A transfer switch has a stack of moulded contact housings beside a geared drive box, both on one chassis sheet. This part holds the stack's inner end and closes the drive box on that side. Millimetres from the chassis face (z), the stack's end face (x, toward the box) and the centre line (y):

- Stack: 72 wide, z 1.52 to 97.52. Two M4 tie screws pass from the chassis into it at x -5.5, y ±28.5.
- Their nuts, 3.2 high, lie loose in pockets 5 deep in the stack's front. They must not fall out before tightening.
- Two sliders, 72 wide and 5 thick, already stick out at z 25.5 and 73.5 when the part goes on from the box side.
- Box: chassis walls begin at x 3.5. The cover's sides stand at y ±51.8 and its end skirt stops at z 100.5.
- Indoors, up to 40 °C.
- 1,500 a year.

The bracket must hold the stack, keep two loose nuts in and shut the box, yet let two wide sliders through. One U of 1.52 mm DC01 does this, laser cut, folded and powder coated black.

The rear flange fills the 1.52 mm between chassis and stack, and has 4.5 mm holes for the tie screws. The front flange stands 0.8 mm clear, so the bracket slips on. It covers the nut pockets: a nut can rise 2.6 mm but needs 5 mm to escape.

The two windows are 74 x 13 mm, so the 72 mm sliders pass through at assembly. That is wider than the 72 mm flanges, so the web has wings, 102.5 mm over both. They close the box, and the 14.2 mm strips beside each window are all that joins the bracket's front to its rear.

The web stands 1.2 mm off the stack, equal to the inside bend radius, so the bends clear the housings' corners.

Coated all over, the bracket would have no sure earth, though it stands beside mains terminals and wires. So the rear flange's chassis face, 13 x 72 mm, is masked before coating, and the tie screws clamp bare steel to the earthed, zinc-plated chassis. The whole face is left bare, because paint around a smaller spot would hold the two sheets apart.

The part in OpenSCAD (millimetres):

```openscad
// Inner bracket. Wings shut the side of the drive box; the sliders pass through two windows.
// x = 0 is the middle of the stack, whose end face is at x = 64; the chassis face is at z = 17.

$fn = 96;

THIN = 1.21;
MEDIUM = 1.52;
BEND = 1.2;
CHASSIS_Z = 17;
SHELL_LENGTH = 128;
SHELL_WIDTH = 72;
SHELL_DEPTH = 24;
STACK_Z = CHASSIS_Z + MEDIUM;
REAR_DECK = STACK_Z + SHELL_DEPTH;
FRONT_DECK = STACK_Z + 3 * SHELL_DEPTH;
STACK_TOP = STACK_Z + 4 * SHELL_DEPTH;
TIE_X = 58.5;
TIE_Y = 28.5;
SLIDER_GAUGE = 5;
WING = 36;
BOX_HALF = 53;
WALL_Y = BOX_HALF - THIN - 0.25;  // outside of the chassis walls, clear of the cover for paint and bending

web = SHELL_LENGTH / 2 + BEND;  // inner face of the web
rear_end = web + MEDIUM / 2 - 15;
front_end = web + MEDIUM / 2 - 12;
front = STACK_TOP + 0.8;  // slips over the stack
eps = 0.01;

// A rectangle between limits, with its two corners at x1 rounded.
module rounded(x0, x1, z0, z1, r) {
    hull() {
        translate([x0, z0]) square([1, z1 - z0]);
        for (z = [z0 + r, z1 - r])
            translate([x1 - r, z]) circle(r);
    }
}

// The section of the bent sheet, x across and z up.
module folded() {
    difference() {
        rounded(rear_end, web + MEDIUM, CHASSIS_Z, front + MEDIUM, BEND + MEDIUM);
        rounded(rear_end - 1, web, STACK_Z, front, BEND);
        // the front flange is shorter
        translate([rear_end - 1, STACK_TOP])
            square([front_end - rear_end + 1, front + MEDIUM - STACK_TOP + 1]);
    }
}

// The rear flange's chassis face is masked from the coating, to earth the bracket.
module end_bracket() {
    difference() {
        rotate([90, 0, 0])
            linear_extrude(SHELL_WIDTH, center = true) folded();
        for (y = [-TIE_Y, TIE_Y])
            translate([TIE_X, y, CHASSIS_Z - eps])
                cylinder(d = 4.5, h = MEDIUM + 2 * eps);
    }
}

module wings() {
    rotate([90, 0, 0])
        linear_extrude(2 * WALL_Y - 0.6, center = true)
            translate([web, STACK_Z + BEND])
                square([MEDIUM, STACK_TOP - STACK_Z - 2 * BEND]);
}

difference() {
    union() {
        end_bracket();
        wings();
    }
    for (z = [REAR_DECK, FRONT_DECK])
        translate([web, 0, z])
            cube([4, 2 * WING + 2, SLIDER_GAUGE + 8], center = true);
}
```
